A small indoor robot rolls on four equal wheels, and each needs a tyre: 400,000 a year. The hard plastic rim is 15.0 mm across and 5.4 mm wide. Round its middle runs a bead 15.6 mm across, 0.8 mm wide at the top and 1.8 mm at its foot.

The wheel's axis should ride 9.5 mm above the floor, or up to 0.3 mm more. The shoe's opening round the wheel is 19.8 mm across.

The tyre must grip tables and hard floors with as little as 0.6 N on it, and bear 17 N when a child leans on the toy. The drive can pull up to 4.7 N at the tread before its clutch slips. The tyre must neither creep round nor walk off the rim, and it is fitted by hand without glue.

Grip under a light load calls for a soft tread. TPE is soft enough, moulds quickly and can be stripped off a core over the groove inside.

The bore is 13.2 mm, so the tyre is stretched by 13.6% onto the 15.0 mm rim, and by about 11% in the middle of its section. In TPE of 60 Shore A, at about 3.6 MPa and a little less as it stretches, that is a tension of 0.36 MPa over 11.6 mm², which presses it on the rim with some 26 N in all. At a friction of 0.5 this holds about 98 mN m against the clutch's 45, so the clutch slips before a tyre whose tread is caught can creep. A bore of 14.6 mm, stretched by 2.7%, would hold only 20 mN m, or 2.1 N at the tread: enough in play, where the floor lets go sooner, but less than half of the 4.7 N that the drive can pull. One of 13.8 mm would hold about 60 mN m when new, but TPE that is kept stretched slackens. Should it lose half its tension over the years, that bore would keep 30 mN m, and the 13.2 mm one still keeps 49. A groove matching the rim's bead keeps it from walking sideways, and the bead's sloping flanks let it be pushed over by hand, at a stretch of 18%.

As moulded, the outside is 17.8 mm across. Stretching moves the tread out by about 0.75 mm, to some 9.65 mm from the axis, which stays within the allowance for ride height and leaves about 0.25 mm to the shoe's opening. The section is moulded 2.3 mm thick, and 2.0 mm over the groove.

The tyre is moulded as wide as the rim, and draws in by about 0.25 mm when it is stretched. Its outer corners are rounded by 1 mm, and the tread is smooth for hard floors.

The model, in CadQuery:

```python
"""Tyre, about the z axis. Its middle is at z = 12; the origin lies on the wheel's axis, inward of it."""

import cadquery as cq

WHEEL_D = 19
TYRE_T = 2
TYRE_W = 5.4
WHEEL_X = 12
WHEEL_BEAD = 0.3
TYRE_D = 17.8  # as moulded; on the rim it comes to about 19.3
TYRE_STRETCH = 0.9  # from the moulded bore out to the rim, so that the tyre outholds the clutch


def rim(grow=0.0):
    """Section of a wheel's rim, whose bead keeps the tyre on."""
    r, half = WHEEL_D / 2 - TYRE_T + grow, TYRE_W / 2
    return [(r, WHEEL_X - half), (r, WHEEL_X - 0.9), (r + WHEEL_BEAD, WHEEL_X - 0.4), (r + WHEEL_BEAD, WHEEL_X + 0.4), (r, WHEEL_X + 0.9), (r, WHEEL_X + half)]


tyre = (
    cq.Workplane("XZ")
    .polyline([*rim(-TYRE_STRETCH), (TYRE_D / 2, WHEEL_X + TYRE_W / 2), (TYRE_D / 2, WHEEL_X - TYRE_W / 2)])
    .close()
    .revolve(360, (0, 0), (0, 1))
    .edges(cq.selectors.RadiusNthSelector(-1))
    .fillet(1)
)

result = tyre
```
